Design the plate that closes the rear of a 20 t rail cart's welded chassis. x runs right from the middle, seen from outside; heights are from the rail head.

- Side walls: inner faces at x ±785. Top plate: underside at 660. Keep 40 clear below.
- A tow eye M30 at (0, 110) pulls 19 kN. Behind it an 80 × 15 bar, on edge to the pull, is welded along the wall's foot between supports at x ±590.
- M10 threads for the bumper: x 680 and −660, heights 230 and 420.
- Rail sweepers, M10 bolts: x ±718 and ±762, height 107. Buffers, M12 studs: (±540, 140).
- M6 threads: lamp (641 and 689, 498); sensor (226 and 274, 135); grease (±500, 229); charger (±162, 180 and 300); earth (100, 540).
- Inlet: 45 hole at (0, 540), M4 threads 28 off both ways.
- Cable holes of 30: (±665, 466), (450, 330).

Indoor use; 12 a year.

The side walls and top plate set the outline: 1570 mm wide, with its top at 660. I put the foot at 50, which leaves 10 mm over the required clearance.

The tow eye sets the thickness. Between supports 1180 mm apart, 19 kN gives 5.6 kN m. The foot bar works with about 120 mm of the wall as its flange. With 15 mm plate, and the eye's hole taken out, the section modulus is about 32 cm³ and the stress about 175 MPa. S355 has twice that.

The same 15 mm gives the M10 and M6 screws full threads in the plate, so nothing has to be welded on for the bumper, lamp, sensor or charger.

The laser cuts the outline. The screw holes are drilled through a jig, and the threads are tapped afterwards. Through bolts get clearance holes: 33 for the eye, 13.5 for the buffers and 11 for the sweepers. The outer edge at the foot stays exposed after welding, and so do the ends of the inner one, past the bar, so both edges are broken by 0.5 mm. The wall is painted with the chassis, with its threads plugged and a spot of 25 mm round the earth thread masked on the inner face, because the inlet's earth lug must lie on bare metal there.

The part in FreeCAD (millimetres):

```python
"""Rear wall."""

import FreeCAD as App
import Part
from FreeCAD import Vector

WIDTH = 1600
SIDE_Y = WIDTH / 2
FOOT_Z, WALL_Z = 50, 660  # lower and upper edge of the walls
WALL_T = 15
EDGE_BREAK = 0.5
INNER_Y = SIDE_Y - WALL_T
CLEAR = {4: 4.5, 5: 5.5, 6: 6.6, 8: 9, 10: 11, 12: 13.5, 14: 15.5, 16: 17.5, 20: 22, 30: 33}  # ISO 273 clearance holes
WHEEL_D = 350
AXLE_Z = WHEEL_D / 2
NIPPLE_R = 54
GREASE_Y = 500
ANGLE_W = 70
ANGLE_Y = 670
ANGLE_BOLT = 45
ANGLE_BOLT_Z = (230, 420)
NOSE_LEAD = (450, 330)
TOW_Z = 110
BUFFER_Y = 540
BUFFER_Z = 140
SWEEPER_Y = 740
SWEEPER_Z = 12
SWEEPER_BOLT = (22, 95)
TOWER_Y = 665
TOWER_Z = 525
SHELF_SCREW = 24
TOWER_BOLT_DOWN = 27
LAMP_HOLE_D = 30
LAMP_HOLE_Z = 466
SENSOR_Y = 250
SENSOR_Z = 80
SENSOR_BOLT_UP = 55
CHARGER_Z = 240
CHARGER_SCREW = (162, 60)
INLET_Z, INLET_D, INLET_SCREW, EARTH_Y = 540, 44, 28, 100


def both(*values):
    return [sign * v for v in values for sign in (1, -1)]


def corners(x, y, at=(0, 0)):
    return [(at[0] + a, at[1] + b) for a in both(x) for b in both(y)]


def pair(x, at=(0, 0)):
    return [(at[0] + a, at[1]) for a in both(x)]


def holes(d, spots):
    """Round holes through the wall."""
    return [Part.makeCylinder(d / 2, WALL_T + 2, Vector(x, y, -1)) for x, y in spots]


def foot_edges(plate):
    """The long edges at the foot of an upright plate."""
    return [e for e in plate.Edges if e.CenterOfMass.y < FOOT_Z + 0.01 and e.Length > INNER_Y]


NIPPLES = pair(GREASE_Y, (0, AXLE_Z + NIPPLE_R))
NOSE_LEADS = pair(-NOSE_LEAD[0], (0, NOSE_LEAD[1]))  # in the front wall and in the rear wall
ANGLE_HEELS = [y - ANGLE_W / 2 for y in both(ANGLE_Y)]
ANGLE_BOLTS = [(y + ANGLE_BOLT, z) for y in ANGLE_HEELS for z in ANGLE_BOLT_Z]
BUFFERS = pair(BUFFER_Y, (0, BUFFER_Z))
SWEEPER_BOLTS = [p for y in both(SWEEPER_Y) for p in pair(SWEEPER_BOLT[0], (y, SWEEPER_Z + SWEEPER_BOLT[1]))]
TOWER_BOLTS = pair(SHELF_SCREW, (TOWER_Y, TOWER_Z - TOWER_BOLT_DOWN))
SENSOR_BOLTS = pair(SHELF_SCREW, (SENSOR_Y, SENSOR_Z + SENSOR_BOLT_UP))
CHARGER_SCREWS = corners(*CHARGER_SCREW, (0, CHARGER_Z))
INLET_SCREWS = corners(INLET_SCREW, INLET_SCREW, (0, INLET_Z))
EARTH_SCREWS = [(EARTH_Y, INLET_Z)]


def make_end_wall(rear):
    wall = Part.makeBox(2 * INNER_Y, WALL_Z - FOOT_Z, WALL_T, Vector(-INNER_Y, FOOT_Z, 0))
    cuts = holes(10, ANGLE_BOLTS)
    cuts += holes(CLEAR[EYE_D], [(0, TOW_Z)])
    cuts += holes(CLEAR[10], SWEEPER_BOLTS)
    cuts += holes(CLEAR[12], BUFFERS)
    cuts += holes(LAMP_HOLE_D, [*pair(TOWER_Y, (0, LAMP_HOLE_Z)), NOSE_LEADS[rear]])
    cuts += holes(6, TOWER_BOLTS + SENSOR_BOLTS + NIPPLES)
    if rear:
        cuts += holes(6, CHARGER_SCREWS + EARTH_SCREWS)
        cuts += holes(INLET_D + 1, [(0, INLET_Z)])
        cuts += holes(4, INLET_SCREWS)
    wall = wall.cut(cuts)
    return wall.makeChamfer(EDGE_BREAK, foot_edges(wall))


EYE_D = 30

result = make_end_wall(True)
Part.show(result)
```
